We need the cross beam under the rear edge of the robot arm's shelf; it also ties the two sides of the carrier's welded steel frame together. Datum: middle of the beam, top face.

Four upright plates have notches for it, 50.8 mm wide and deep, open at the top and rear. The inner pair have their inner faces at ±257 mm, the outer pair at ±338 mm. Side plates, 732.1 mm apart, cover both ends but for the front 6 mm. Rails 38.1 mm square butt on its rear face at ±347 mm, flush with the top.

Two shelf posts stand on top at -12 and +135 mm, each on a 6.35 mm pad. An M8 cap screw comes up into each post from below, so its head and key need access. Each post pushes down with up to 1.8 kN, or pulls up with 1 kN. Outdoor use, 20 a year.

The notches ask for a 50.8 mm square section, and the neighbours are welded steel, so I take S235 square tube, sawn to 732.1 mm. It meets both side plates, which cover most of its ends.

The worst bending is 1.8 kN on both posts at once. Taken as simply supported over the 514 mm between the inner plates, that is about 335 N m at the post near the middle. With a 2.5 mm wall, and both holes taken off the section, the stress there is about 60 MPa. S235 has ample margin.

Each post position gets a 9 mm hole in the top wall for the M8 screw. Straight below it the bottom wall has a 16 mm hole, which passes the 13 mm screw head and then the key. The head ends up inside the tube, against the top wall, and the beam's walls stay whole apart from these holes. Both pairs are drilled in a jig, because the posts must line up with the shelf.

CAD program (build123d, mm):

```python
"""Second beam. It runs along z, with y up and x to the rear; the origin is the middle of the tube, 25.4 below the top face."""

from functools import cache
from build123d import *

clear = {2.5: 2.9, 3: 3.4, 4: 4.5, 5: 5.5, 6: 6.6, 8: 9, 10: 11, 12: 13}
key_access = 16  # hole in a tube's far wall for an M8 cap screw and its key
large_tube = 50.8
small_tube = 38.1
beam_wall = 2.5
side_x = 347
side_face = side_x + small_tube / 2
shelf_post_xs = (-12, 135)
X, Y, Z = Vector(1, 0, 0), Vector(0, 1, 0), Vector(0, 0, 1)
DOWN = (Align.CENTER, Align.CENTER, Align.MAX)
CUT = Mode.SUBTRACT


def spot(x, y, z, out=Z, along=None):
    """A place on a face: its z looks out of the face."""
    return Plane((x, y, z), x_dir=along or (X if abs(out.X) < 0.5 else Y - out * out.Y), z_dir=out).location


def holes(spots, d, depth):
    with Locations(*[s * Pos(0, 0, 1) for s in spots]):
        Cylinder(d / 2, depth + 1, align=DOWN, mode=CUT)


def box_tube(w, h, wall, start, end):
    with BuildSketch(Plane.XY.offset(start)) as section:
        RectangleRounded(w, h, wall + 1)
        RectangleRounded(w - 2 * wall, h - 2 * wall, 1, mode=CUT)
    extrude(section.sketch, end - start)


def post_holes(spots, height):
    """An M8 screw goes up through the top wall of a tube; its head lies inside."""
    holes(spots, clear[8], beam_wall + 1)
    holes([s * Pos(0, 0, -height) * Rot(180, 0, 0) for s in spots], key_access, beam_wall + 1)


@cache
def make_second_beam():
    with BuildPart() as part:
        box_tube(large_tube, large_tube, beam_wall, -side_face, side_face)
        post_holes([spot(0, large_tube / 2, x, Y) for x in shelf_post_xs], large_tube)
    return part.part


result = make_second_beam()
```
